In a steering servo, a small link makes the angle sensor's shaft follow the output gear. Any play here becomes steering error.

- Sensor shaft: hardened steel, 1.4 mm in diameter, with a flat 0.5 mm from its axis. It enters from below and passes right through.
- Output gear: steel, with a D-shaped pocket of 3.1 mm diameter, flat 1.25 mm from the same axis, on the same side. The pocket is 1.4 mm deep and closed below by a bush once the link is in.
- Pocket sizes vary by 0.035 mm each way.
- The gear moves endwise by 0.1 mm each way. The shaft itself floats by 0.15 mm each way in the sensor. The shaft must be able to slide, so that the sensor is not pushed, and to come out for service.
- Torque: only the sensor's friction; side loads are carried elsewhere.
- Greased, −10 to 50 °C.
- One per servo, 100,000 servos a year.

Play has to be zero even though the steel pocket varies by 0.035 mm each way. Two steel parts could not promise that, so the link is a sleeve of PA6, soft enough to be squeezed on both sides.

Outside it is 3.2 mm across, 0.1 mm over the pocket. With both parts held to 0.035 mm, at least 0.03 mm of press always remains. The bore is moulded at 1.46 mm and closes on the 1.4 mm shaft when the sleeve is pressed in. Its flat lies 0.46 mm from the axis, against the shaft's 0.5 mm, so it bears on the key from the start. At the least press the round stays slightly loose on the shaft, and the flat has to take out the play: from flat to round, a bore moulded 0.035 mm large then measures 1.19 + 0.035 − 0.03 = 1.195 mm, against the shaft's 1.2 mm, which is just enough. I estimate that the shaft slides at about 25 N, still to be tested. The sensor feels that force only when the shaft goes in or out: in use the shaft rides with the gear, whose 0.2 mm of end movement fits within the sensor's 0.3 mm of float.

At 1.3 mm long the sleeve has 0.1 mm free in its pocket. A chamfer on its upper edge starts the press, and a tapered mouth guides the shaft onto the flat. Injection moulding gives both D shapes in one shot.

The model, in CadQuery:

```python
"""Sensor coupling. Nylon sleeve that keys the potentiometer's shaft to the output gear without play, and lets it slide endwise"""

import math

import cadquery as cq

LEAD_IN = 0.3
COUPLING_PRESS = 0.1
KEY_PRESS = 0.04  # interference on the flat and the round of the potentiometer's shaft, which slides at about 25 N
TAPER = 0.1
BORE_LEAD = 0.08
COUPLING_D = 3.2
COUPLING_FLAT = 1.3
COUPLING_L = 1.3
POT_SHAFT_D, POT_FLAT = 1.4, 0.5
COUPLING_BORE_D = POT_SHAFT_D + COUPLING_PRESS - KEY_PRESS


def d_shape(d, flat):
    """A circle with one flat on its -X side."""
    half = math.sqrt((d / 2) ** 2 - flat**2)
    return (
        cq.Workplane("XY")
        .moveTo(-flat, -half)
        .threePointArc((d / 2, 0), (-flat, half))
        .close()
    )


def keyed_bore(d, flat, depth):
    """A D-shaped room from z = 0 up, with a lead-in at its mouth."""
    lead_in = cq.Solid.makeCone(d / 2 + BORE_LEAD, flat - TAPER, 1.5 * LEAD_IN)
    return d_shape(d, flat).extrude(depth).union(cq.Workplane(obj=lead_in))


def coupling_bore():
    """A push fit on the flat; the round closes on the shaft when the coupling is pressed into its pocket."""
    return keyed_bore(COUPLING_BORE_D, POT_FLAT - KEY_PRESS, COUPLING_L)


coupling = (
    d_shape(COUPLING_D, COUPLING_FLAT)
    .extrude(COUPLING_L)
    .faces(">Z")
    .edges()
    .chamfer(LEAD_IN / 2)
    .cut(coupling_bore())
)

result = coupling
```
